This piece turns on a robot's vertical axis and holds the arm between two cheeks. Measure from that axis and from the output face of the reducer below: 420 mm across, with a 169.9 mm spigot 8 mm high and twelve M16 threads on a 240 mm circle. The shoulder axis lies 400 mm forward and 478 mm up. Two reducer outputs face outwards there, 165 mm either side of the middle, each with sixteen M16 threads on a 204 mm circle; motor units enter 130 mm bores from faces 105 mm further out. A 265 mm gear turns on the vertical axis under a cover 158 mm up, which carries a motor 160 mm behind the axis. The arm's foot, 200 mm in radius, swings 100° forward and 40° back onto three buffers that stand on this piece. A slot through the foot's middle, 92 mm wide at its narrowest, lets the forward buffer in: a bridge there meets it 140 mm from the shoulder axis. Two heels, 247 mm from that axis and 107 mm either side of the middle, meet the rear ones. Just past half a turn either way, this piece must strike a sliding stop dog on the fixed base, 316 mm to the left of the vertical axis and 26 to 96 mm below the output face. The shoulder peaks at 35,000 N m. Build 300 a year.

Two cheeks, a gear chamber and the buffer seats have to act as one stiff body, so I cast them together. Ductile iron stands the shocks of the stops, and sand casting with cores suits 300 a year.

Each cheek is a shell that opens inwards, with a rim of about 20 mm and an outer wall of 30 mm. A thick-walled hub, 264 mm across, runs through it for the long screws. Per side they hold 16 x 130 kN x 0.15 x 0.102 m = 31,800 N m by friction, against 17,500 N m.

The far hub's face is milled 1 mm deeper. The arm can then be lowered between the cheeks, and a shim fills the gap. The chamber's floor is 38 mm thick under the M16 heads. A cross wall ties the cheeks together, and 26 mm webs carry the buffer seats down to it: two under the forward buffer and one under each of the rear ones.

The part in build123d (millimetres):

```python
"""Turret. The origin lies on the vertical axis, 262 mm below the output face of the reducer; z points up, -x forward, and the near side is -y."""

import math
from collections import namedtuple
from functools import cache
from build123d import *

Round = namedtuple("Round", "start outside inside cones", defaults=[(), ()])  # a turned shape: rows of (diameter, up to z); long lead-ins as (side, z, across, along)
Bolts = namedtuple("Bolts", "size points grip length sunk", defaults=[0])  # grip: what the screw clamps; sunk: its counterbore
Holes = namedtuple("Holes", "kind d depth at points")  # at: the face, its z pointing out of the metal


def ring(circle, count, start=0):
    return [(circle / 2 * math.cos(a), circle / 2 * math.sin(a)) for a in (math.radians(start + 360 * k / count) for k in range(count))]


def corners(a, b, x=0, y=0):
    return [(x + a / 2, y + b / 2), (x - a / 2, y + b / 2), (x - a / 2, y - b / 2), (x + a / 2, y - b / 2)]


def rounded_box(a, b, r, x=0, y=0):
    return [(*p, r) for p in corners(a - 2 * r, b - 2 * r, x, y)]


def about_y(half):
    return half + [(-x, y, *rest) for x, y, *rest in half[::-1] if x]


SHOULDER_OUT, SHOULDER_UP = 400, 740
ARM_LEAN = 18
SHOULDER_RANGE = [ARM_LEAN - 40, ARM_LEAN + 100]
SHOULDER_OVERRUN = 1.5
DRAFT = 1.5  # degrees
STOCK = 3  # on cast faces that are machined
PILOT = 0.12
LEAD_ANGLE, PILOT_LEAD, SEAL_LEAD = 30, 1, 2  # lead-in of milled bores: its length at a pilot or seat, and where an O-ring goes in
LEAD_SLOPE = math.tan(math.radians(LEAD_ANGLE))
CLEARANCE = {3: 3.4, 4: 4.5, 5: 5.5, 6: 6.6, 8: 9, 10: 11, 12: 13.5, 16: 17.5, 20: 22}
HEAD = {3: 5.5, 4: 7, 5: 8.5, 6: 10, 8: 13, 10: 16, 12: 18, 16: 24}  # ISO 4762
PITCH = {3: 0.5, 4: 0.7, 5: 0.8, 6: 1, 8: 1.25, 10: 1.5, 12: 1.75, 16: 2, 20: 2.5}
SHIM = 1
DOWEL = (8, 20)
ZERO, ZERO_DEPTH, ZERO_SPAN = 10, 12, 66  # reamed holes: in the home pose, the arm leaning back 18 degrees, a pin passes the striker's into the base, and a gauge with two pins, 66 apart, enters the far cheek's and the arm's
Reducer = namedtuple("Reducer", "case carrier ratio torque tilting")  # ratio: with the case held; torque: the mean over a life of 6,000 h; tilting: what the main bearings are allowed, N m
SWIVEL_REDUCER = Reducer(Round(-152, [(440 - PILOT, -62), (520, -27)], [(381, -110.05), (410.1, -79.95), (381, -27)]), Round(-152, [(380, -110), (410, -80), (380, -26), (420, 0), (170 - PILOT, 8)], [(100, -131), (126, 8)]), 40, 4900, 34300)
SWIVEL_OUTPUT_BOLTS = Bolts(16, ring(240, 12, 15), 38, 65)
ARM_OUTPUT_BOLTS = Bolts(16, ring(204, 16, 11.25), 105, 130)
BASE_ZERO_Z = 188
TURRET_FACE, TUB_FLOOR, TUB_TOP = 262, 300, 420
SOLE = [(0, TURRET_FACE - STOCK), (150, TURRET_FACE - STOCK), (236, 292), (238, 254), (252, 254), (254, 296), (300, 297, 6), (300, 322, 6), (0, 322)]
TUB, TUB_ROOM = [(236, 80, 26), (0, 0, 165), (236, -80, 26)], [(160, 0, 70), (0, 0, 138)]
CHEEK_R, CHEEK_IN, CHEEK_EDGE, CHEEK_OUT, CHEEK_BEVEL, CHEEK_WALL = 197, 167, 252, 282, 34, 21
CHEEK_FOOT = [(-640, 410, -190), (-410, 390, 30), (-240, 345, 40), (110, 335, 30), (98, 428, 40)]
CHEEK_WINDOW = [(-348, 522, 48), (-348, 498, 48)]
HUB_R, HUB_PAD, HUB_BORE, HUB_RECESS, HUB_LENGTH = 132, 226, 130, 248, 105
SHOULDER_FACE = 165  # the reducers' output faces, each side of the middle
CHEEK_HOLE, SOLE_HOLES, SOLE_HOLE_Z = (-273, 447), (180, 187.5, 195), 310  # three threads in the sole's front edge, at these angles
APRON = [(-434, 470, 8), (-434, 374, 20), (-235, 308), (-235, 321), (-260, 336), (-414, 388, 12), (-414, 470, 8)]  # wall and floor between the cheeks
APRON_HOLE = (64, 426)
STRIKER, STRIKER_Y = about_y([(20, 177, 4), (20, 240, 12), (60, 296, 12), (60, 345, 8)]), (275, 347)  # meets the base's stop dog just above the guide that it slides in
STRIKER_ROOT = rounded_box(120, 46, 8, 0, 322)  # ties it to the far cheek
TURRET_WEBS, WEB = (-95, 90), 20
TURRET_LUGS = [(-85, 130, 305), (160, 76, 290)]  # x, length, out to y; for fork pockets
LUG_Z, LUG_HEIGHT, LUG_THREAD = 324, 48, 16
GUARD_PAD, GUARD_FACE = (-SHOULDER_OUT, SHOULDER_UP + 152), 284
GUARD_BOLTS = Bolts(8, corners(100, 28), 3, 16)
BUFFER_BOLTS = Bolts(8, [(0, 0)], 8, 20)  # its head lies under the upset height
BUFFERS = {name: Round(0, [(d, high)], [(CLEARANCE[BUFFER_BOLTS.size], BUFFER_BOLTS.grip), (HEAD[BUFFER_BOLTS.size] + 1.5, high)])
           for name, d, high in (("Shoulder buffer", 60, 80), ("Heel buffer", 40, 60), ("Stop buffer", 40, 36))}
BUFFER_SEAT = (84, 45)
BRIDGE_ANGLE = 158
BRIDGE_R = 140
HEEL_R = 247
HEEL_Y = 107
STOP_WEB, BRIDGE_WEB_Y = 26, 28  # webs carry the buffers' seats down to the apron and the gear case
BRIDGE_WEB = [(-336, 614), (-349, 544), (-424, 466), (-424, 384), (-262, 330), (-240, 312), (-150, 312), (-150, 410), (-172, 418), (-172, 450), (-290, 606)]
HEEL_WEB = [(-285, 548), (-330, 352), (-262, 330), (-240, 312), (-108, 312), (-108, 405), (-152, 415), (-232, 502)]
SWIVEL_COVER = 25
SWIVEL_COVER_BOLTS = Bolts(8, ring(302, 8, 22.5)[1:7] + [(244, 88), (244, -88)], SWIVEL_COVER, 40)
SWIVEL_DOWELS = [(205, 98), (-107, -107)]  # they set the centres of the gears
ADAPTER_BOLTS = Bolts(10, ring(152, 4), 44, 60, 11)
ARM_ZERO_ANGLE = 202.5
FOOT_ZERO_Y = 116
X, Y, Z = Vector(1, 0, 0), Vector(0, 1, 0), Vector(0, 0, 1)
HERE, TURN_OVER = Location(), Rot(180, 0, 0)
CUT = Mode.SUBTRACT


def facing(origin, z, x):
    return Plane(origin, x, z).location


def up(z):
    return Pos(0, 0, z)


def spin(angle):
    return Rot(0, 0, angle)


def end(shape):
    return shape.outside[-1][1]


def radial(angle, r, y):
    """A face on a boss about y; the angle counts from +x towards +z."""
    return Rot(0, -angle, 0) * facing((r, y, 0), X, Y)


SIDE = facing((0, 0, 0), -Y, X)  # sketches in (x, z), seen from the near side
ALONG_X = facing((0, 0, 0), X, Y)  # sketches in (y, z)
SHOULDER = Pos(-SHOULDER_OUT, 0, SHOULDER_UP)
ARM = SHOULDER * Rot(0, ARM_LEAN, 0)


def outline(points):
    """A polygon; a third number rounds that corner."""
    with BuildSketch() as flat:
        Polygon(*[p[:2] for p in points], align=None)
        for x, y, *radius in points:
            if radius:
                fillet(flat.vertices().sort_by_distance((x, y, 0))[0], radius[0])
    return flat.sketch


def grown(circles, by):
    return [(x, y, r + by) for x, y, r in circles]


def belt(circles):
    """Start, middle and end of each arc of a belt laid anticlockwise round circles (x, y, r)."""
    spans, arcs = [], []
    for (x0, y0, r0), (x1, y1, r1) in zip(circles, circles[1:] + circles[:1]):
        spans.append(math.atan2(y1 - y0, x1 - x0) - math.acos((r0 - r1) / math.hypot(x1 - x0, y1 - y0)))
    for (x, y, r), come, go in zip(circles, spans[-1:] + spans, spans):
        wrap = (go - come) % math.tau - (math.tau if r < 0 else 0)
        arcs.append([(x + r * math.cos(come + k * wrap / 2), y + r * math.sin(come + k * wrap / 2)) for k in range(3)])
    return arcs


def around(circles):
    with BuildSketch() as flat:
        if len(circles) == 1:
            with Locations(circles[0][:2]):
                Circle(circles[0][2])
        else:
            arcs = belt(circles)
            with BuildLine():
                for arc, following in zip(arcs, arcs[1:] + arcs[:1]):
                    ThreePointArc(*arc)
                    Line(arc[2], following[0])
            make_face()
    return flat.sketch


def slab(sketch, z0, z1, at=HERE, mode=Mode.ADD):
    extrude(at * up(z0) * sketch, z1 - z0, dir=Plane(at).z_dir, mode=mode)


def rod(d, z0, z1, at=HERE, mode=Mode.ADD):
    with Locations(at * up((z0 + z1) / 2)):
        Cylinder(d / 2, abs(z1 - z0), mode=mode)


def brick(a, b, z0, z1, at=HERE, mode=Mode.ADD):
    with Locations(at * up((z0 + z1) / 2)):
        Box(a, b, abs(z1 - z0), mode=mode)


def turned(profile, at=HERE, mode=Mode.ADD):
    """Revolves points (r, z) about the frame's z."""
    revolve(at * SIDE * outline(profile), Axis.Z.located(at), mode=mode)


def solid_of(profile):
    return [(0, profile[0][1]), *profile, (0, profile[-1][1])]


def lead_in(d, at=HERE, depth=PILOT_LEAD):
    """The chamfer of a bore that opens in the frame's z = 0."""
    turned(solid_of([(d / 2 - LEAD_SLOPE, -depth - 1), (d / 2 + depth * LEAD_SLOPE, 0)]), at, CUT)


def lean(height):
    return abs(height) * math.tan(math.radians(DRAFT))


def hump(circles, z0, z1, edge=0, at=HERE, mode=Mode.ADD):
    """A drafted boss from z0 to z1, its far edge rounded."""
    with BuildPart() as boss:
        loft([up(z0) * around(circles), up(z1) * around(grown(circles, -lean(z1 - z0)))], ruled=True)
        if edge:
            fillet(boss.edges().group_by(Axis.Z)[-1 if z1 > z0 else 0], edge)
    add(at * boss.part, mode=mode)


def clear(bolts, at):
    """The clearance holes of a screwed joint, with their counterbores."""
    holes = [Holes("drill", CLEARANCE[bolts.size], bolts.sunk + bolts.grip, at, bolts.points)]
    return holes + [Holes("sink", HEAD[bolts.size] + 1.5, bolts.sunk, at, bolts.points)] * bool(bolts.sunk)


def tapped(bolts, at, depth=None):
    return [Holes("tap", bolts.size, depth or bolts.length - bolts.grip + 3 * PITCH[bolts.size], at, bolts.points)]


def dowel_holes(pin, at, points, depth=None):
    return Holes("ream", pin[0], depth or pin[1] / 2 + 2, at, points)


def zero_hole(at, depth=ZERO_DEPTH):
    return Holes("ream", ZERO, depth, at, [(0, 0)])


def bore_holes(patterns):
    for holes in patterns:
        with Locations([holes.at * Pos(*p, -holes.depth / 2) for p in holes.points]):
            Cylinder(holes.d / 2, holes.depth, mode=CUT)


NEAR_HUB, FAR_HUB = (SHOULDER * facing((0, side * SHOULDER_FACE, 0), side * Y, -Z) for side in (-1, 1))
GUARD_FACES = [facing((GUARD_PAD[0], side * GUARD_FACE, GUARD_PAD[1]), side * Y, X) for side in (-1, 1)]
LUG_FACES = [facing((x, side * out, LUG_Z), side * Y, X) for x, _, out in TURRET_LUGS for side in (-1, 1)]
SOLE_FACES = [spin(angle) * facing((SOLE[-2][0], 0, SOLE_HOLE_Z), X, Z) for angle in SOLE_HOLES]
BRIDGE_FACE = SIDE * spin(BRIDGE_ANGLE) * facing((BRIDGE_R, 0, 0), Y, X)  # in the arm, like the heels
HEEL_FACES = [facing((HEEL_R, side * HEEL_Y, 0), -Z, X) for side in (-1, 1)]
BUFFER_SEATS = [SHOULDER * Rot(0, ARM_LEAN - travel, 0) * face * up(end(BUFFERS[name])) * TURN_OVER
                for name, travel, faces in (("Shoulder buffer", SHOULDER_RANGE[1] + SHOULDER_OVERRUN, [BRIDGE_FACE]), ("Heel buffer", SHOULDER_RANGE[0] - SHOULDER_OVERRUN, HEEL_FACES)) for face in faces]


def hub_holes(hub):
    return clear(ARM_OUTPUT_BOLTS, hub * up(HUB_LENGTH)) + tapped(ADAPTER_BOLTS, hub * up(HUB_LENGTH))


TURRET_HOLES = [*clear(SWIVEL_OUTPUT_BOLTS, up(TUB_FLOOR)), *tapped(SWIVEL_COVER_BOLTS, up(TUB_TOP)), *hub_holes(NEAR_HUB), *hub_holes(FAR_HUB),
                *(Holes("tap", GUARD_BOLTS.size, 16, face, GUARD_BOLTS.points) for face in GUARD_FACES), *(Holes("tap", LUG_THREAD, 24, face, [(0, 0)]) for face in LUG_FACES),
                *(h for seat in BUFFER_SEATS for h in tapped(BUFFER_BOLTS, seat)), Holes("tap", 12, 16, SIDE * up(CHEEK_OUT), [CHEEK_HOLE]), *(Holes("tap", 8, 14, face, [(0, 0)]) for face in SOLE_FACES),
                dowel_holes(DOWEL, up(TUB_TOP), SWIVEL_DOWELS, DOWEL[1] / 2), zero_hole(facing((0, STRIKER_Y[1], BASE_ZERO_Z), Y, Z), STRIKER_Y[1] - STRIKER_Y[0]),
                zero_hole(ARM * radial(ARM_ZERO_ANGLE, CHEEK_R, FOOT_ZERO_Y + ZERO_SPAN))]


def cheek_outline(inset=0, bevel=0):
    return around(grown([(-SHOULDER_OUT, SHOULDER_UP, CHEEK_R - bevel), *CHEEK_FOOT], -inset))


@cache
def cheek_pocket():
    """What is cored out of the near cheek from its inner side."""
    with BuildPart() as pocket:
        slab(cheek_outline(CHEEK_WALL), CHEEK_IN - 10, CHEEK_EDGE, SIDE)
        rod(2 * HUB_R, 0, CHEEK_OUT, SHOULDER * SIDE, CUT)
        slab(around(grown(CHEEK_WINDOW, 12)), CHEEK_IN + 30, CHEEK_OUT, SIDE, CUT)
    return pocket.part


@cache
def turret_casting():
    with BuildPart() as cheek:
        loft([SIDE * up(CHEEK_IN) * cheek_outline(), SIDE * up(CHEEK_EDGE) * cheek_outline(lean(CHEEK_EDGE - CHEEK_IN)), SIDE * up(CHEEK_OUT) * cheek_outline(12, CHEEK_BEVEL - 12)], ruled=True)
        hump(rounded_box(124, 52, 10, *GUARD_PAD), CHEEK_EDGE + 2, GUARD_FACE + STOCK, at=SIDE)
        add(cheek_pocket(), mode=CUT)
        rod(HUB_PAD, -STOCK, 10, NEAR_HUB)
        rod(HUB_BORE - 2 * STOCK, -10, 140, NEAR_HUB, CUT)
        slab(around(CHEEK_WINDOW), CHEEK_IN, CHEEK_OUT + 10, SIDE, CUT)
        for x, length, out in TURRET_LUGS:
            hump(rounded_box(length, LUG_HEIGHT + 4, 6, x, LUG_Z), 230, out, 3, SIDE)
    with BuildPart() as turret:
        turned(SOLE)
        slab(around(TUB), TUB_FLOOR, TUB_TOP + STOCK)
        slab(outline(APRON), -CHEEK_IN - 12, CHEEK_IN + 12, SIDE)
        for seat in BUFFER_SEATS:
            rod(BUFFER_SEAT[0], -BUFFER_SEAT[1], 0, seat)
        for web, y in ((BRIDGE_WEB, BRIDGE_WEB_Y), (HEEL_WEB, HEEL_Y)):
            for side in (-1, 1):
                slab(outline(web), side * y - STOP_WEB / 2, side * y + STOP_WEB / 2, SIDE)
        rod(APRON_HOLE[0], -450, -405, ALONG_X * Pos(0, APRON_HOLE[1]), CUT)
        for x in TURRET_WEBS:
            brick(WEB, 2 * CHEEK_EDGE + 10, TUB_FLOOR + 10, TUB_TOP - 10, Pos(x, 0))
        slab(outline(STRIKER), -STRIKER_Y[0], -STRIKER_Y[1], SIDE)
        slab(around(STRIKER_ROOT), -CHEEK_EDGE, -STRIKER_Y[0], SIDE)
        add(cheek.part)
        add(mirror(cheek.part, Plane.XZ, mode=Mode.PRIVATE))
        slab(around(TUB_ROOM), TUB_FLOOR + STOCK, TUB_TOP + 10, mode=CUT)
        rod(170 - 2 * STOCK, 240, TUB_TOP, mode=CUT)
    return turret.part


with BuildPart() as turret:
    add(turret_casting())
    rod(380, TURRET_FACE - 2 * STOCK, TURRET_FACE, mode=CUT)
    rod(SWIVEL_REDUCER.carrier.outside[-1][0] + PILOT, TURRET_FACE, TUB_TOP, mode=CUT)
    lead_in(SWIVEL_REDUCER.carrier.outside[-1][0] + PILOT, up(TURRET_FACE) * TURN_OVER)
    rod(270, TUB_FLOOR, TUB_FLOOR + 2 * STOCK, mode=CUT)
    slab(around(grown(TUB, 1)), TUB_TOP, TUB_TOP + 2 * STOCK, mode=CUT)
    for hub, pad, shim in zip((NEAR_HUB, FAR_HUB), GUARD_FACES, (0, SHIM)):
        rod(HUB_BORE, -10, 140, hub, CUT)
        rod(HUB_PAD + 1, -2 * STOCK, shim, hub, CUT)
        rod(HUB_RECESS, HUB_LENGTH, 140, hub, CUT)
        lead_in(HUB_BORE, hub * up(HUB_LENGTH), SEAL_LEAD)
        brick(130, 58, 0, 2 * STOCK, pad, CUT)
    bore_holes(TURRET_HOLES)

result = turret.part
```
